Design the second side plate of a delimbing knife, opposite the plate that carries the blade. Sizes are (y, z) from the knife's pivot, y toward the blade.
- Hub tube: 63.5 mm outside, at (0, 0).
- Cylinder pin: 25 mm, at (79, −58). A 56 mm collar sits round it on the outer face and a 34 mm spacer on the inner face.
- A 9.5 mm bridge plate from the blade side ends on the inner face, along the line (109, −192) to (82, −140), with its thickness on the side of smaller y.
- The cylinder puts up to 7 kN on this plate, when it pushes the knife open.
- A limb at the blade's tip pushes 9 kN along the pivot, 465 mm away. With the plates 135 mm apart, that puts up to 31 kN into this plate, between bridge and hub.
- 120 a year, outdoors.

The plate closes a box with the hub, bridge and blade-side plate, so the two plates share a limb's sideways push, as push and pull within them and as bending between bridge and hub, instead of one plate bending alone. I cut it from 12.7 mm S355, which welds readily to the hub and bridge.

Beside the bridge's upper end it is about 76 mm wide, so 31 kN gives some 32 MPa. From there to the hub the box is open for 130 mm, and each plate also bends under half of the 9 kN: 4.5 kN × 65 mm on a section modulus of 2040 mm³ adds 143 MPa. The sum, some 175 MPa, is half the steel's yield of 355 MPa. The cylinder's 7 kN puts 22 MPa on the pin bore, which is reamed to 25 mm.

A 36 mm radius round that bore leaves 8 mm outside the collar for its weld. The hub hole is 63.9 mm, so the tube slips in before welding, and a 44 mm radius surrounds it. From there the outline runs down to a foot that covers the bridge's end but for its lowest 3 to 9 mm. The foot's outer corners are rounded to 10 mm.

CAD program (build123d, mm):

```python
"""Middle cheek. Its x and y are the brief's y and z; z = 0 is the inner face, and the top is the outer face."""

import math
from functools import cache
from build123d import *

T13 = 12.7
LEAD = 0.8
SLIP = 0.4
SMALL = (25, 38, 26, 56, 38)
HUB_OD = 63.5
MID_LEVER = (79, -58)


def polar(r, angle, about=(0, 0)):
    return about[0] + r * math.cos(math.radians(angle)), about[1] + r * math.sin(math.radians(angle))


def arc(about, r, start, end):
    """Three entries of an outline: an arc between two angles."""
    return [polar(r, start, about), ("via", *polar(r, (start + end) / 2, about)), polar(r, end, about)]


def outline(points):
    """A face in XY with straight sides, rounded corners and arcs."""
    flat = []
    for i, p in enumerate(points):
        if p[0] == "via" or len(p) == 2:
            flat.append(p)
            continue
        here = Vector(*p[:2])
        back, on = ((Vector(*q[:2]) - here).normalized() for q in (points[i - 1], points[(i + 1) % len(points)]))
        half = math.radians(back.get_angle(on)) / 2
        ends = [here + way * (p[2] / math.tan(half)) for way in (back, on)]
        middle = here + (back + on).normalized() * (p[2] / math.sin(half) - p[2])
        flat += [(ends[0].X, ends[0].Y), ("via", middle.X, middle.Y), (ends[1].X, ends[1].Y)]
    edges = []
    for i, p in enumerate(flat):
        q = flat[(i + 1) % len(flat)]
        if q[0] == "via":
            edges.append(Edge.make_three_point_arc(p, q[1:], flat[(i + 2) % len(flat)]))
        elif p[0] != "via" and math.dist(p, q) > 1e-6:
            edges.append(Edge.make_line(p, q))
    face = Face(Wire(edges))
    return face if face.normal_at().Z > 0 else -face


def pad(points, thick, z=0, on=Plane.XY, mode=Mode.ADD):
    extrude(on.offset(z) * outline(points), amount=thick, dir=on.z_dir, mode=mode)


def spin(points, on=Plane.XY, mode=Mode.ADD, angle=360):
    """Revolves a half section of (radius, height) about the plane's normal."""
    revolve(on.location * (Plane.XZ * outline(points)), Axis(on.origin, on.z_dir), angle, mode=mode)


def holes(d, places):
    with Locations(*places):
        Hole(d / 2)


def bores(d, places, thick):
    """Through bores with a lead-in on top."""
    for p in places:
        spin([(0, 0), (d / 2, 0), (d / 2, thick - LEAD), (d / 2 + LEAD, thick), (0, thick)], Plane((*p, 0)), Mode.SUBTRACT)


@cache
def make_middle_cheek():
    with BuildPart() as p:
        pad([*arc((0, 0), 44, 55, 195), (-16, -95, 20), (68, -174), (104, -192, 10), (122, -178, 10), *arc(MID_LEVER, 36, -5, 50)], T13)
        holes(HUB_OD + SLIP, [(0, 0)])
        bores(SMALL[0], [MID_LEVER], T13)
    return p.part


result = make_middle_cheek()
```
